On each side of a rover a rocker with two wheels swings ±20° on a shaft through the body's wall. The shaft also turns a lever inside. Four shafts are made a year, for dry, dusty ground.

Positions run inward from the wall's inner face; the wall's outer face is at −6.
- Ball bearings 30 x 47 x 9 lie at −5.5 to 3.5 and 75 to 84.
- The rocker's hub has a recess 70 across and 4 deep, whose floor is at −14, and four 6.6 holes on a 54 circle.
- The lever, 14 thick with a 30 bore and a 6 mm keyway, sits at 89 to 103 and also clamps. Seen along the shaft, its keyway lies midway between two of the hub's holes, 45° from each.
- A side knock at a wheel, with the weight, bends the shaft by 180 N m at the outer bearing.
- The lever takes 60 N m.

Bending at the outer bearing governs. I turn the shaft from 303 stainless, which machines well and needs no coating against weather. A bore of 19 removes 40% of the metal but only 16% of the bending strength: 180 N m gives about 80 MPa.

A 7 mm flange, 69.95 across, centres in the hub's recess and holds four M6 threads. It clears the wall by 1 mm. A 35 mm shoulder touches only the bearing's inner ring.

The outer journal is 30.01, for a pressed ring. The rest is 29.97, so the inner bearing slides on and is bonded, and no press force crosses its balls. A circlip groove follows at 84.1.

The key seat is 6 wide and 3.5 deep, and leaves 2 mm to the bore. At 60 N m the short key alone would be near yield, so it relies on the lever's clamp as well.

The part in CadQuery (millimetres):

```python
"""Pivot shaft."""

import cadquery as cq

EDGE = 0.5  # lead-in chamfer
SLIP = 0.05  # comes off a pilot
BONDED = 0.03
ON_JOURNAL = 0.01
MAIN_BEARING = (30, 47, 12)
PIVOT_BEARING = 30, 47, 9  # 6906
PIVOT_CLIP = 28.6, 38, 1.5  # DIN 471 30: groove, outside, thickness
CLIP_PLAY = 0.1
JOURNAL_D = MAIN_BEARING[0] + ON_JOURNAL
PIVOT_JOURNAL_D = PIVOT_BEARING[0] - BONDED
SEAT_W = PIVOT_BEARING[2]
SHOULDER_D = 35
FLANGE_D = 70
OUTPUT_BOLT_CIRCLE, OUTPUT_BOLT_D = 54, 6
PIVOT_PILOT_L = 5.5
PIVOT_L = 84
SHAFT_FLANGE_Z, SHAFT_FLANGE_T, SHAFT_END, SHAFT_BORE = -14, 7, 105, 19
LEVER_BORE = PIVOT_BEARING[0]
LEVER_Z = 89
LEVER_T = 14
KEY_W = 6
KEY_L = 12
KEY_DEPTH = 3.5
PIVOT_SHAFT = [
    (SHAFT_BORE, SHAFT_FLANGE_Z), (FLANGE_D - SLIP, SHAFT_FLANGE_Z), (FLANGE_D - SLIP, SHAFT_FLANGE_Z + SHAFT_FLANGE_T), (SHOULDER_D, SHAFT_FLANGE_Z + SHAFT_FLANGE_T),
    (SHOULDER_D, -PIVOT_PILOT_L), (JOURNAL_D, -PIVOT_PILOT_L), (JOURNAL_D, SEAT_W - PIVOT_PILOT_L), (PIVOT_JOURNAL_D, SEAT_W - PIVOT_PILOT_L + 1),
    (PIVOT_JOURNAL_D, SHAFT_END), (SHAFT_BORE, SHAFT_END),
]
KEY_SEAT = cq.Plane(
    origin=(LEVER_BORE / 2 - KEY_DEPTH, 0, LEVER_Z + LEVER_T / 2), xDir=(0, 0, 1), normal=(1, 0, 0)
)


def turn(outline):
    """A solid turned about Z from the corners (diameter, z) of its outline."""
    return (
        cq.Workplane("XZ")
        .polyline([(d / 2, z) for d, z in outline])
        .close()
        .revolve(360, (0, 0, 0), (0, 1, 0))
    )


def clip_groove(clip, z):
    groove, outside, thickness = clip
    high = z + thickness + CLIP_PLAY
    return turn([(groove, z), (outside, z), (outside, high), (groove, high)])


inner, outer = cq.selectors.RadiusNthSelector(0), cq.selectors.RadiusNthSelector(-1)

shaft = (
    turn(PIVOT_SHAFT)
    .edges(outer).chamfer(EDGE)
    .faces("<Z").edges(inner).chamfer(2)
    .faces(">Z").edges(inner).chamfer(1.5)
    .faces(">Z").edges(outer).chamfer(1)
)

key_slot = cq.Workplane(KEY_SEAT).slot2D(KEY_L, KEY_W).extrude(KEY_W)

output_holes = (
    cq.Workplane("XY", origin=(0, 0, SHAFT_FLANGE_Z))
    .polarArray(OUTPUT_BOLT_CIRCLE / 2, 45, 360, 4)
    .circle(OUTPUT_BOLT_D / 2)
    .extrude(SHAFT_FLANGE_T)
)

result = (
    shaft
    .cut(clip_groove(PIVOT_CLIP, PIVOT_L + CLIP_PLAY))
    .cut(key_slot)
    .cut(output_holes)
)
```
